Two stacked battery packs sit in the nose of a drone, and this piece is the floor under them. Sizes are in mm from the packs' centre, y aft.
- The packs are 185 wide and up to 215 long, and weigh 8.6 kg together. In a 3 g pull-up they press with 253 N.
- Two 25 wide straps wrap the packs and this floor at y ±55.
- Rear frame: 8 thick, front face at y 108, with slots 30 wide at x ±55.
- Front frame: rear face at y -195, for a butt joint.
- Two beams 6 thick stand under it at x ±55, from y -138 to 108. Their top edges are notched at y ±55, 27 wide and 1.6 deep, to let the straps through.
- A stop block 140 x 12 is bonded on top at y -114, and a small hose tee at x 8, y -150.
- The hull leaves a half width of at least 100 at y -126, and at least 55 at the front frame.
- 60 a year, in a place that may get damp.

With two beams under it, the floor only spans about 100 mm, so 3 mm plywood carries 253 N easily. It is cut by laser and sealed with epoxy varnish.

The tray is 185 mm wide, the same as the packs, so the straps run straight down their sides and pull tight. Ahead of the stop block it tapers to 30 mm at the front frame. That follows the narrowing hull and still leaves an edge to bond.

Two 30 mm tabs enter the rear frame's slots and set the tray's position before the glue cures. A window of 70 x 64 mm saves weight in the middle, between the beams and between the straps.

CAD program (CadQuery, mm):

```python
"""Battery tray. y is the drone's own: the packs' centre is at y = -678. z = 0 is halfway through the sheet."""

import cadquery as cq

PLY = 3
THICK_PLY = 6
KEEL_T = 8
NOSE_FRAME_Y = -876
BATTERY_FRAME_Y = -566
TAB, TAB_X = 30, 55
LIFT_PACK = (185, 215, 92)
PACK_Y = -678
CLEAT = (140, 12)  # the stop block ahead of the packs; behind them stands the rear frame


def tabs(y, thickness):
    """Two tabs of the tray, into the frame at y."""
    return cq.Workplane("XY").pushPoints([(side * TAB_X, y) for side in (-1, 1)]).box(TAB, thickness, PLY)


TRAY_ENDS = (NOSE_FRAME_Y + THICK_PLY / 2, BATTERY_FRAME_Y - KEEL_T / 2)
CLEAT_Y = PACK_Y - (LIFT_PACK[1] + CLEAT[1]) / 2 - 0.5

(front, back), half, shoulder = TRAY_ENDS, LIFT_PACK[0] / 2, CLEAT_Y - CLEAT[1]
side = [(half, back), (half, shoulder), (TAB / 2, front)]
outline = cq.Workplane("XY").polyline(side[::-1] + [(-x, y) for x, y in side]).close()
window = cq.Workplane("XY").center(0, PACK_Y).box(70, 64, 2 * PLY).edges("|Z").fillet(14)

result = outline.extrude(PLY / 2, both=True).union(tabs(BATTERY_FRAME_Y, KEEL_T)).cut(window)
```
